- Moves the pusher of a laboratory syringe pump by way of a bronze half nut that opens sideways.
- Steps: the belt drive gives 6400 steps to a turn of the screw; a step may move the pusher 0.30 µm at most.
- Without power, a loaded pusher must stay where it is.
- Datum: the left thrust bearing's face. The right one faces it, 179.5 mm away; both have 6 mm bores. The left one's block can shift 0.75 mm either way along the screw: it is drawn up until the screw has no end float, and then screwed down.
- Behind each bearing, 4.5 thick, sits a bush, bore 6.02 and 6 long. The left bore ends 13 mm behind its face.
- Pulley: bore 6, from 11.5 to 23.5 mm beyond the right face; its set screw is at 21.
- Two ball bearings, bore 8, travel along the screw with the pusher and back it up against the nut.
- Load: 270 N at work, 600 N and 0.36 N m at a stall.
- Splashes and ethanol wipes.
- Yearly need: 600.

Fine steps and holding without power both ask for a small lead. A 5/16-24 thread has 1.058 mm, so a step is 1.058 / 6400 = 0.165 µm. Its lead angle of 2.7° is well below the friction angle of 6.6° at a coefficient of 0.1, so thrust can't turn it back.

- **Diameter 7.94 mm:** it passes the 8 mm ball bearings with 0.06 mm to spare. With a root of 6.6 mm the screw would buckle at about π² x 193000 x 93 / 179.5² = 5.5 kN, far above 600 N.
- **Making:** the thread is rolled in 304 stainless, which leaves smooth flanks for the bronze nut and stands ethanol. Then the ends are turned.
- **Journals:** 5.98 mm, below the thread's root, so turning removes the thread completely and leaves a shoulder for each thrust bearing. They are 11 mm long on the left and 23.5 on the right, where the pulley sits.
- **Flat:** 6 mm long at the right end, for the pulley's set screw.

CAD program (build123d, mm):

```python
"""Lead screw."""

from build123d import *

BLOCK_END = 134
END_L = 19
HOLDER_L = 69.5
END_X = END_L - BLOCK_END
HOLDER_X = BLOCK_END - HOLDER_L
SPAN = HOLDER_X - END_X
JOURNAL_D = 6
SCREW_D = 7.94
LEFT_JOURNAL, RIGHT_JOURNAL, JOURNAL_PLAY, FLAT_L, FLAT_DEEP = 11, 23.5, 0.02, 6, 0.5
DOWN = (Align.CENTER, Align.CENTER, Align.MAX)


def turned(*profile):
    """The solid of a closed (radius, z) profile."""
    with BuildPart() as part:
        with BuildSketch(Plane.XZ):
            Polygon(*profile, align=None)
        revolve(axis=Axis.Z)
    return part.part


r, j, end = SCREW_D / 2, (JOURNAL_D - JOURNAL_PLAY) / 2, SPAN + RIGHT_JOURNAL
with BuildPart() as screw:
    add(turned((0, -LEFT_JOURNAL), (j - 0.4, -LEFT_JOURNAL), (j, 0.4 - LEFT_JOURNAL), (j, 0), (r - 0.3, 0), (r, 0.3),
               (r, SPAN - 0.3), (r - 0.3, SPAN), (j, SPAN), (j, end - 0.4), (j - 0.4, end), (0, end)))
    with Locations((0, JOURNAL_D / 2, end)):  # flat for the pulley's set screw
        Box(JOURNAL_D, 2 * FLAT_DEEP, FLAT_L, align=DOWN, mode=Mode.SUBTRACT)

result = screw.part
```
